This is the leg that carries a subsoiler's point through stony, abrasive soil; 900 are needed a year. It stands in a sleeve 236 mm high with a 34 mm slot, open behind. From the sleeve's middle, an M20 pivot pin sits 39 mm ahead and 84 mm up, and two M16 pins sit 39 mm behind, 94 mm up and 74 mm down. The sleeve's front plate is 69.5 mm ahead. At the highest setting the shoe's M20 bolt lies 36 mm ahead and 714 mm down, its M16 bolt 30 mm behind and 679 mm down. Depth must adjust by at least 200 mm, in steps of 50 mm at most. A stone bends the leg with 31 kN m at the lower pin.

Any row of holes must fit both rear pins, which are 168 mm apart, so the pitch has to divide 168. Three steps make 56 mm, too coarse; four make 42 mm. Eleven rows in two columns give seven settings over 252 mm.

The blade is 135 × 32 mm. With two holes out of the section, 31 kN m over 70,000 mm³ gives about 440 MPa, above the yield of S355. I use 450 HB wear plate, yielding near 1,200 MPa, which also resists abrasion. It takes no welds, so the soil-parting ridge is cut in one piece with it: 16 mm proud, 518 mm long, ground at 45° from both sides to a 2 mm land. The ridge starts 12 mm below the sleeve and stops the leg from going out at the top.

The outline is plasma-cut. The holes, smaller than the plate is thick, are drilled in a jig with carbide: 20.5 mm in front, 16.5 mm behind.

CAD program (CadQuery, mm):

```python
"""Shank."""

import math
import cadquery as cq

CORNER_R = 8
RAKE = 6.5
SHANK_W, SHANK_T, SHANK_TOP = 135, 32, 370
TAPER_V, TAPER = -350, 10
SOLE_ANGLE, TOE_R = 20, 30
ROW_PITCH, ROWS_ABOVE, ROWS_BELOW = 42, 6, 4
SHIN_H, SHIN_L, SHIN_LAND = 16, 518, 2  # the leading edge stands out from the shank, bevelled at 45 degrees from both sides
SHIN_ROOT_R, SHIN_END_R = 8, 6
SHIN_DROP = 12
SLEEVE_H = 236
PIVOT, REST = (-39, 84), (39, 94)
TOE_AT, POINT_ANGLE = (-36, -714), 27
HEEL_AT = (74, -7)
CLOSE_HOLE = {16: 16.5, 20: 20.5}


def cos(angle):
    return math.cos(math.radians(angle))


def tan(angle):
    return math.tan(math.radians(angle))


COLUMNS = ((PIVOT, CLOSE_HOLE[20]), (REST, CLOSE_HOLE[16]))
SHOE_HOLES = [((0, 0), CLOSE_HOLE[20]), (HEEL_AT, CLOSE_HOLE[16])]
SHANK_HOLES = [((u, v + row * ROW_PITCH), d) for (u, v), d in COLUMNS for row in range(-ROWS_BELOW, ROWS_ABOVE + 1)]
shoe = cq.Location((*TOE_AT, 0), (0, 0, 1), POINT_ANGLE + RAKE)
SHANK_HOLES += [((shoe * cq.Location((u, v, 0))).toTuple()[0][:2], d) for (u, v), d in SHOE_HOLES]
SHIN_TOP = -SLEEVE_H / 2 - SHIN_DROP


def shank_blank():
    half = SHANK_W / 2
    shin_end = SHIN_TOP - SHIN_L
    sole = [(u, TOE_AT[1] - (TOE_AT[0] + half) / cos(SOLE_ANGLE) + (u - TOE_AT[0]) * tan(SOLE_ANGLE)) for u in (-half, half - TAPER)]
    shin = [(-half, SHIN_TOP), (-half - SHIN_H, SHIN_TOP), (-half - SHIN_H, shin_end), (-half, shin_end)]
    shin_roots = cq.selectors.BoxSelector((-half - 1, shin_end - 1, 1), (-half + 1, SHIN_TOP + 1, SHANK_T - 1))
    return (
        cq.Workplane("XY")
        .polyline([*sole, (half, TAPER_V), (half, SHANK_TOP), (-half, SHANK_TOP), *shin])
        .close()
        .extrude(SHANK_T)
        .edges("|Z and >Y")
        .fillet(CORNER_R)
        .edges("|Z and <Y")
        .fillet(TOE_R)
        .edges(shin_roots)
        .fillet(SHIN_ROOT_R)
        .edges("|Z and <X")
        .fillet(SHIN_END_R)
    )


ridge, bevel = -SHANK_W / 2 - SHIN_H, (SHANK_T - SHIN_LAND) / 2
part = shank_blank()
for face, inward in ((0, 1), (SHANK_T, -1)):
    part = part.cut(
        cq.Workplane("XZ")
        .polyline([(ridge, face), (ridge + bevel, face), (ridge, face + inward * bevel)])
        .close()
        .extrude(SHIN_L - SHIN_TOP + SHIN_DROP)
    )
for diameter in CLOSE_HOLE.values():
    part = part.cut(
        cq.Workplane("XY")
        .pushPoints([at for at, d in SHANK_HOLES if d == diameter])
        .circle(diameter / 2)
        .extrude(SHANK_T)
    )

result = part
```
